The left wall of an indoor robot's cabinet (1,500 a year) carries 200 N down and two sliding doors' drives, its outer face 168 mm from the centre plane. In (y, z) from robot centre and ground, rails 12 wide centre on (−150, 553) and (−63, 561), with M3 screws at ±87.5 and ±212.5 and 3 mm locating pins at ±112.5 along their front edges; gearmotors with 18 mm pilots sit inside at (−104.7, 549) and (−17.7, 588), M4 at y −10 and +30, z ±14 from these. M3 door stops sit at (−161, 348.3 and 757.7) and (−74, 335.3 and 786.7), M4 guard standoffs at (−100, 302, 585, 715, 909), shelf at (−98 and 95, 600) and back plate at (115, 330, 640, 900); 154 out, floor (z 266) takes M6 at y −145, −58, 65 and M4 at 5, 125, roof (z 953) M4 at −150, −20, 105, and skin lugs M4 at 186 out, y 156, z 465 and 780.

Rails and motors must agree with each other, so all their holes belong in one flat sheet. It is 2 mm DC01, laser cut, bent and powder coated.

The pin holes are reamed to 2.98 mm for a press fit, in one jig with the two 18 mm motor pilots. That fixes the distance from rail to pinion, and nobody has to set the gears. The rail screws only clamp, into M3 clinch nuts.

Top and bottom edges turn inward as flanges that reach the floor's and the roof's screws. The front edge turns 11 mm outward from z 282 to 930, which stiffens it beside the doors. Two 30 mm tabs at the rear edge turn outward for the skin's lugs.

Behind the rails, two windows of 100 x 220 and 100 x 280 mm take out about 0.8 kg.

CAD program (CadQuery, mm):

```python
"""Side plate left."""

import cadquery as cq

PLATE_T = 3
SHEET_T = 2
DECK_Z = 175
POST_L = 86
DECK_TOP = DECK_Z + PLATE_T
FLOOR_Z = DECK_TOP + POST_L
FLOOR_TOP = FLOOR_Z + SHEET_T
FOOT_X, POST_YS = 154, (-145, -58, 65)
SIDE_X, SIDE_Y, ROOF_Z, BACK_Y, SHELF_TOP = 166, (-167, 152), 953, 128, 614
SIDE_FACE = SIDE_X + SHEET_T
TAB_W = 30
FOOT_YS, ROOF_YS, SHELF_TABS_Y, BACK_TABS_Z = (5, 125), (-150, -20, 105), (-98, 95), (330, 640, 900)
MODULE = 1.5
TEETH = 22
MESH_OPEN = 0.3
PITCH_R = MODULE * TEETH / 2
RACK, RACK_BACK = (8, 14), 16
RAIL_HOLES = (-212.5, -87.5, 87.5, 212.5)
SLIDER = (13, 27, 45.4)
RAIL_W = 12
RAIL_PIN = (3, 6)
RAIL_PIN_Z = 112.5
DOOR_STOP = 8
RAIL_PIN_HOLE = 2.98  # reamed H7: a press fit for an ISO 2338 m6 pin
SLIDER_FACE = SIDE_FACE + SLIDER[0]
MOTOR_HOLES = ((-10, 30), 14)
MOTOR_PILOT = 18
BESIDE_RAIL = 11
RAIL_Y = {"lower": -150, "upper": -63}
SLIDER_PITCH = 110  # two blocks on each rail keep the carrier and its rack parallel to it
SLIDER_Z = {"lower": 430, "upper": 705}  # midway between the blocks of a shut door
TRAVEL = {"lower": 246, "upper": -288}  # the upper door stops 2 above the sill, with 280 of its bay's 315 clear
SHAFT_Z = {"lower": 549, "upper": 588}
JAMB_X, JAMB_Z = SLIDER_FACE - 2, (282, 930)
GUARD_ZS = (282, 606)
GUARD_SCREW_Y, GUARD_HOLES = -100, ((20, 303), (109, 303))  # above the foot of the lower and of the upper guard
DOORS = tuple(RAIL_Y)
RAIL_Z = {d: SLIDER_Z[d] + TRAVEL[d] / 2 for d in DOORS}
RACK_Y = {d: RAIL_Y[d] + RACK_BACK for d in DOORS}
SHAFT_Y = {d: RACK_Y[d] + RACK[1] - MODULE + PITCH_R + MESH_OPEN for d in DOORS}
SKIN_LUG_X = 186
SKIN_LUG_Y = SIDE_Y[1] + 2 * SHEET_T
SKIN_LUG_ZS = (465, 780)
CLEAR = {4: 4.5, 6: 6.6}
CLINCH = {3: (6.3, 1.5, 4.2), 4: (7.9, 2, 5.4)}  # body, height, hole
SIDES = (-1, 1)


def stroke_ends(door):
    """The heights that the outer ends of a door's blocks reach, each with the way that it comes."""
    low, high = sorted((SLIDER_Z[door], SLIDER_Z[door] + TRAVEL[door]))
    reach = (SLIDER_PITCH + SLIDER[2]) / 2
    return (low - reach, -1), (high + reach, 1)


# Places of the holes: (y, z) in the side, y in the foot and the roof flange
DOOR_STOPS = [(RAIL_Y[d] - BESIDE_RAIL, z + way * DOOR_STOP / 2) for d in DOORS for z, way in stroke_ends(d)]
RAIL_PINS = [(RAIL_Y[d] - (RAIL_W + RAIL_PIN[0]) / 2, RAIL_Z[d] + k * RAIL_PIN_Z) for d in DOORS for k in SIDES]
GUARD_STANDOFFS = [(GUARD_SCREW_Y, foot + z) for foot, zs in zip(GUARD_ZS, GUARD_HOLES) for z in zs]
SHELF_SCREWS = [(y, SHELF_TOP - 14) for y in SHELF_TABS_Y]
BACK_SCREWS = [(BACK_Y - 13, z) for z in BACK_TABS_Z]
RAIL_SCREWS = [(RAIL_Y[d], RAIL_Z[d] + z) for d in DOORS for z in RAIL_HOLES]
MOTOR_SCREWS = [(SHAFT_Y[d] + y, SHAFT_Z[d] + k * MOTOR_HOLES[1]) for d in DOORS for y in MOTOR_HOLES[0] for k in SIDES]

side = -1

x, low, high = SIDE_X + SHEET_T / 2, FLOOR_TOP + SHEET_T / 2, ROOF_Z - SHEET_T / 2


def flange(start, y, end, z, width):
    """Sheet that runs along the side from start to y, and there turns out to end."""
    t = SHEET_T / 2
    way = 1 if y > start else -1
    inner, outer = (side * (x + t), y - way * t), (side * (x - t), y + way * t)
    return (
        cq.Workplane("XY", origin=(0, 0, z))
        .polyline([(outer[0], start), outer, (side * end, outer[1]), (side * end, inner[1]), inner, (inner[0], start)])
        .close()
        .extrude(width / 2, both=True)
        .edges(cq.selectors.NearestToPointSelector((*inner, z)))
        .fillet(SHEET_T)
        .edges(cq.selectors.NearestToPointSelector((*outer, z)))
        .fillet(2 * SHEET_T)
    )


def drill(plane, spots, d):
    """Pins to cut holes through the sheet that lies on the plane."""
    return plane.pushPoints(spots).circle(d / 2).extrude(4, both=True)


def window(y, z, width, height, radius):
    return (
        cq.Workplane("YZ", origin=(side * x, 0, 0))
        .center(y, z)
        .rect(width, height)
        .extrude(4, both=True)
        .edges("|X")
        .fillet(radius)
    )


# the side with its foot and roof flange
depth, height, length = SIDE_FACE - (FOOT_X - 9), ROOF_Z - FLOOR_TOP, SIDE_Y[1] - SIDE_Y[0]
middle = (side * (SIDE_FACE - depth / 2), sum(SIDE_Y) / 2, (FLOOR_TOP + ROOF_Z) / 2)
hollow = (
    cq.Workplane("XY")
    .box(depth, length, height - 2 * SHEET_T)
    .edges("|Y and <X")
    .fillet(SHEET_T)
    .translate((middle[0] - side * SHEET_T, middle[1], middle[2]))
)
plate = (
    cq.Workplane("XY")
    .box(depth, length, height)
    .edges("|Y and <X")
    .fillet(2 * SHEET_T)
    .translate(middle)
    .cut(hollow)
    .cut(window(50, 405, 100, 220, 15))
    .cut(window(50, 780, 100, 280, 15))
)

# the front edge turns out as the bays' jamb, and two tabs at the rear edge take the skin's lugs
jamb, tab = SIDE_Y[0] - 1.5 * SHEET_T, SKIN_LUG_Y - SHEET_T / 2
plate = plate.union(flange(jamb + 10, jamb, JAMB_X, sum(JAMB_Z) / 2, JAMB_Z[1] - JAMB_Z[0]))
for z in SKIN_LUG_ZS:
    plate = plate.union(flange(tab - 10, tab, SKIN_LUG_X + 8, z, TAB_W))

web = cq.Workplane("YZ", origin=(side * x, 0, 0))
foot = cq.Workplane("XY", origin=(side * FOOT_X, 0, low))
roof = cq.Workplane("XY", origin=(side * FOOT_X, 0, high))
lugs = cq.Workplane("XZ", origin=(side * SKIN_LUG_X, tab, 0))

# clearance holes
plate = (
    plate.cut(drill(foot, [(0, y) for y in FOOT_YS], CLEAR[4]))
    .cut(drill(web, SHELF_SCREWS + BACK_SCREWS + MOTOR_SCREWS, CLEAR[4]))
    .cut(drill(foot, [(0, y) for y in POST_YS], CLEAR[6]))
)

# holes of the clinch nuts
plate = (
    plate.cut(drill(web, RAIL_SCREWS + DOOR_STOPS, CLINCH[3][2]))
    .cut(drill(roof, [(0, y) for y in ROOF_YS], CLINCH[4][2]))
    .cut(drill(web, GUARD_STANDOFFS, CLINCH[4][2]))
    .cut(drill(lugs, [(0, z) for z in SKIN_LUG_ZS], CLINCH[4][2]))
)

# the holes of the rails' pins, and of the gearmotors' pilots, are reamed in one jig
plate = (
    plate.cut(drill(web, RAIL_PINS, RAIL_PIN_HOLE))
    .cut(drill(web, [(SHAFT_Y[d], SHAFT_Z[d]) for d in DOORS], MOTOR_PILOT))
)

result = plate
```
